Twenty-four lead-acid cells power a rail cart and are lifted in and out by crane as one block. This part is the floor and the two long sides of what holds them.
- Each cell is 93 × 158 × 370 high and weighs 16 kg. They stand six across and four along, at a pitch of 94 × 159.
- A 6 mm rubber pad, 200 high, packs the cells at each long side.
- Separate end plates, 596 wide, close both ends and carry the crane's hooks.
- In the cart it rests on two bearers, which reach 75 mm under each end.
- The opening above is 610 mm wide.
- Terminals and connectors at the cells' tops must stay free.
- Acid may drip. 60 a year.

Floor and sides are one sheet with two bends, so there is no seam along the two long edges where acid could sit. The inside is 6 × 94 + 12 = 576 wide and 638 long, 2 more than four pitches. Over the sides it is 584, well inside the opening. Cells and pads alone take 6 × 93 + 12 = 570 and would stand 6 mm loose, so 1 mm plastic sheets must go between the cells; that leaves 1 mm across and 3 along.

On the crane the floor carries 384 kg between its four edges. In 4 mm S235 that is about 70 MPa, with a sag of some 4 mm. A 2 mm floor would hang from its edges like a skin, at roughly 100 MPa: still below yield, but it would sag about 7 mm and leave acid half the steel to eat through. So it is 4 mm, laser-cut and pressed with 5 mm inside radii.

The sides are 240 high. That backs the whole of the pads, yet ends 134 below the cells' tops, so a spanner on the terminals stays well away from them. Once the ends are on, the tray is coated against acid, inside and out.

The model, in FreeCAD:

```python
"""Battery tray. x runs across it, y up from its underside, z along it from the middle."""

import FreeCAD as App
import Part
from FreeCAD import Vector

CELL_PITCH = (94, 159)
CELL_GRID = (6, 4)
TRAY_T = 4
TRAY_R = 5
TRAY_H = 240
TRAY_W, TRAY_L = CELL_PITCH[0] * CELL_GRID[0] + 12, CELL_PITCH[1] * CELL_GRID[1] + 2


def block(width, bottom, radius):
    """A block up to the tray's rim, with its two long bottom edges rounded."""
    box = Part.makeBox(width, TRAY_H - bottom, TRAY_L, Vector(-width / 2, bottom, -TRAY_L / 2))
    edges = [e for e in box.Edges
             if abs(e.CenterOfMass.y - bottom) < 0.01 and abs(e.CenterOfMass.z) < 0.01]
    return box.makeFillet(radius, edges)


outside = block(TRAY_W + 2 * TRAY_T, 0, TRAY_R + TRAY_T)
inside = block(TRAY_W, TRAY_T, TRAY_R)
tray = outside.cut(inside)

result = tray
Part.show(result)
```
